When a wide desk drawer is pulled out, its tail lifts. Something must hold it down between the two rails overhead.

The rails are 16 thick with level undersides, and their facing edges are 199 apart. Each has a mortise in that edge, on the centre line: 62 long with round ends, 6.2 wide, 19 deep and central in the thickness. The drawer's back slides below, normally 2.5 clear of the rails.

With the drawer 200 mm open and 50 N in it, expect roughly 20 N upwards. The rails are fixed to solid side walls that shrink and swell, so the distance between them can change by about 2.2 mm over a year. Nobody sees this piece. We need 100 a year.

A single flat bar along the centre line is enough for 20 N. It is out of sight and lightly rubbed, so it is pine, sawn to 56 x 16. At the rails' own thickness its underside is level with theirs, and the drawer's back meets no step as it passes.

The bar runs along the grain and keeps its length while the rails move. I make it 196 between shoulders, 3 short of the gap. It is glued into the front mortise only, and the 3 mm at the rear shoulder covers the 2.2 of movement.

The tenons are 6 thick and 18 long. The rear one still sits about 15 deep and is free to slide. They keep the full 56 width and square corners, since the mortises are 6 longer to make room for their round ends.

CAD program (CadQuery, mm):

```python
"""Kicker."""

import cadquery as cq

TOP_D = 380
OVERHANG = 15
T, BACK_T = 16, 6
CASE_D = TOP_D - OVERHANG
INSIDE_D = CASE_D - BACK_T
TOP_RAIL_W = 80
WIDE_RUNNER_W = 56
TENON_T = 6
TENON_L = 18
SHOULDER_GAP = 3
KICKER_L = INSIDE_D - 2 * TOP_RAIL_W - SHOULDER_GAP

length = KICKER_L
width = WIDE_RUNNER_W
thick = T

result = (
    cq.Workplane("XY", origin=(0, 0, thick / 2))
    .box(length, width, thick)
    .box(length + 2 * TENON_L, width, TENON_T)
)
```
